At each end of a patrol robot a device has to stand above the floor plate: a laser scanner in front, a charging head behind. One design of stand serves both; 200 a year.

Datum: centre of four M4 threads in the plate, 120 across by 48 fore and aft.

- The scanner weighs 0.6 kg. Its beam lies 37 above its feet and must sweep 84 above the plate.
- Both devices have three M4 threads underneath, at (0, 22 outward) and (±24.2, 20 inward).
- In docking, the charging head can be pushed inward with up to 235 N, 74 above the plate.
- Pillars limit the width: their faces are 86 to either side.
- The device is screwed on first, from below, on the bench.
- Dry indoor air.

The beam height settles the stand: 84 - 37 = 47 mm from plate to top face. I bend it as a hat from 3 mm aluminium 5052, laser-cut with all its holes. It is 140 mm wide over its feet, inside the 172 mm between the pillars, and 70 mm long.

The legs run fore and aft, so the docking push acts in their plane, where sheet is stiff. It tries to tip the stand with 235 × 0.074 = 17.4 N m. Over the 48 mm between the screw rows, that pulls about 180 N on each of two M4 screws.

The legs stand 84 mm apart inside, which leaves room for a driver to reach the three screws under the top. Holes of 4.5 mm let both devices and feet settle. Bends have a 4 mm inside radius.

CAD program (FreeCAD, mm):

```python
"""Sensor bridge. The brief's datum lies at (0, -50, 36), on the plate's top face; -y points outward, and z = 0 is the ground under the robot."""

import math
import FreeCAD as App
import Part
from FreeCAD import Vector

PLATE_T = 6
BASE_FOOT = 30
BASE_TOP = BASE_FOOT + PLATE_T
BRIDGE_TOP = 83
BRIDGE_SPAN = 84
BRIDGE_W = 140
BRIDGE_L = 70
BRIDGE_AHEAD = 50
BRIDGE_PITCH = (120, 48)
SCANNER_AHEAD = 44
SCANNER_CIRCLE = 28
SHEET = 3
SHEET_BEND = 4
CLEAR = {3: 3.4, 4: 4.5, 5: 5.5, 6: 6.6, 8: 9}


def cos(angle):
    return math.cos(math.radians(angle))


def sin(angle):
    return math.sin(math.radians(angle))


def grid(dx, dy, x=0, y=0):
    """The four corners of a hole pattern."""
    return [(x + i * dx / 2, y + j * dy / 2) for j in (-1, 1) for i in (-1, 1)]


def around(radius, bearing):
    return radius * sin(bearing), -radius * cos(bearing)


BRIDGE_FEET = grid(*BRIDGE_PITCH, y=-BRIDGE_AHEAD)
SCANNER_FEET = [(x, y - SCANNER_AHEAD) for x, y in (around(SCANNER_CIRCLE, 120 * k) for k in range(3))]


def rounded(corners):
    """A closed section in the XZ plane, from its square corners (x, z, radius)."""
    points = [Vector(x, 0, z) for x, z, _ in corners]
    arcs = []
    for i, (_, _, r) in enumerate(corners):
        p = points[i]
        u = (points[i - 1] - p).normalize()
        v = (points[(i + 1) % len(points)] - p).normalize()
        arcs.append((p + u * r, p + (u + v) * (r * (1 - cos(45))), p + v * r))
    edges = []
    for i, (start, middle, end) in enumerate(arcs):
        edges.append(Part.LineSegment(arcs[i - 1][2], start).toShape())
        if corners[i][2] > 0:
            edges.append(Part.Arc(start, middle, end).toShape())
    return Part.Face(Part.Wire(edges))


def hat(span, wide, web, feet, radius):
    """The section of a hat bent from sheet, from the heights of the middles of its web and its feet."""
    t = SHEET / 2
    inner = span / 2
    outer = inner + SHEET
    half = [
        (outer, web + t, radius + SHEET),
        (outer, feet + t, radius),
        (wide / 2, feet + t, 0),
        (wide / 2, feet - t, 0),
        (inner, feet - t, radius + SHEET),
        (inner, web - t, radius),
    ]
    return rounded([*half, *((-x, z, r) for x, z, r in reversed(half))])


section = hat(BRIDGE_SPAN, BRIDGE_W, BRIDGE_TOP - SHEET / 2, BASE_TOP + SHEET / 2, SHEET_BEND)
section.translate(Vector(0, -BRIDGE_AHEAD - BRIDGE_L / 2, 0))
bridge = section.extrude(Vector(0, BRIDGE_L, 0))

holes = [
    Part.makeCylinder(CLEAR[4] / 2, BRIDGE_TOP - BASE_TOP + 2, Vector(x, y, BASE_TOP - 1))
    for x, y in BRIDGE_FEET + SCANNER_FEET
]
bridge = bridge.cut(holes)

result = bridge
Part.show(result)
```
